This piece closes the front of a drill feed and carries what touches the rock. Heights count from the beam's axis: the beam's end reaches 75 mm up and down, with four M12 threads at ±85 mm across and ±50 mm in height; a welded guide block, 136 mm wide, stands from 110 to 300 mm, with the 55 mm drill coupling's axis at 240 mm. On that axis the block holds a guide bush, 58 mm inside and 70 mm outside, which stands against the plate. A rubber buffer, 230 mm across and centred at 190 mm, is held by two M12 screws from behind, at ±40 mm and 150 mm, and presses on the rock with up to 45 kN; 20 a year.

The buffer pushes well above the beam, so the plate bends over the beam's upper edge. With 45 kN acting 115 above that edge, the moment is 5.2 kNm. A plate 230 wide and 25 thick has a modulus of 24 cm³, which gives about 216 MPa, so I use S355.

The outline follows the load. It is 230 wide from 95 below the axis to 85 above, covering the beam and its screws. It then narrows to 164, enough for the guide block and its weld, and ends at 315. Slim shoulders draw the upper corners in from the rock; sideways they gain nothing, as the buffer in front of them is 230 across.

A 62 hole would let even the coupling through, with 3.5 all round. The six screw holes are 13.5. Everything is flat and cut in one pass, and at 20 a year no tooling would pay.

CAD program (CadQuery, mm):

```python
"""Narrow nose plate."""

import cadquery as cq

BOTH = (1, -1)
CLEARANCE = {3: 3.4, 5: 5.5, 6: 6.6, 8: 9, 10: 11, 12: 13.5, 16: 17.5, 20: 22, 24: 26}
GUIDE_BUSH_BORE = 58
RAIL_Y = 85
RAIL_Z = 50
ROD_Z = 240
NOSE_T = 25
BUFFER_SCREWS = [(s * 40, 150) for s in BOTH]
BEAM_SCREWS = [(i * RAIL_Y, j * RAIL_Z) for i in BOTH for j in BOTH]


def mirrored(half):
    """An outline that is symmetric about Y, from its right half, bottom to top."""
    return [*half, *((-x, y) for x, y in reversed(half))]


result = (
    cq.Workplane("XY", origin=(0, 0, -NOSE_T / 2))
    .polyline(mirrored([(115, -95), (115, 85), (82, 125), (82, 315)]))
    .close()
    .extrude(NOSE_T)
    .edges("|Z and (not <Y)")
    .fillet(30)
    .edges("|Z and <Y")
    .fillet(20)
    .faces(">Z")
    .workplane(origin=(0, 0, 0))
    .pushPoints([(0, ROD_Z)])
    .hole(GUIDE_BUSH_BORE + 4)
    .faces(">Z")
    .workplane(origin=(0, 0, 0))
    .pushPoints(BEAM_SCREWS + BUFFER_SCREWS)
    .hole(CLEARANCE[12])
)
```
